An outdoor 10 kV post needs an insulating member between its conductor clamp and a steel electrode. All distances are from the member's clamp end.
- The clamp fitting grips it from 0 to 31.3 mm.
- The electrode grips it from 100 to 140 mm. Its neck is 35.7 mm across and needs at least 2.5 mm of wall round the member.
- Between the two, rubber is bonded to its surface.
- The conductor pulls 4 kN sideways, 17 mm outside the clamp end.
- The head should sway little, since a spark gap is set from it.
- Temperature: -40 to +40 C.
- Quantity: 20,000 a year.

Bending decides the diameter. The moment is greatest where the electrode's grip begins: 4 kN x 117 mm = 469 Nm. Pultruded glass-epoxy has its fibres along the rod, insulates, and breaks near 900 MPa; I allow 540. A 20 mm rod would have 597 MPa and fails. A 25 mm rod would pass at 306, but it bends twice as far as a 30. At 30 mm the stress is 177 MPa, and the electrode's neck keeps 2.85 mm of wall.

The length is the two grips and the open part between them, 140 mm. One constant section means the rod can be bought ground, sawn, and faced. A 1 mm chamfer at each end leads it into the sockets.

The part in OpenSCAD (millimetres):

```openscad
// Core rod.

$fn = 96;

ROD_D = 30; // 180 MPa at 4 kN across the head
ROD_L = 140;
ROD_CHAMFER = 1;

module rod() {
    rotate_extrude()
        polygon([
            [0, 0],
            [ROD_D / 2 - ROD_CHAMFER, 0],
            [ROD_D / 2, ROD_CHAMFER],
            [ROD_D / 2, ROD_L - ROD_CHAMFER],
            [ROD_D / 2 - ROD_CHAMFER, ROD_L],
            [0, ROD_L]
        ]);
}

rod();
```
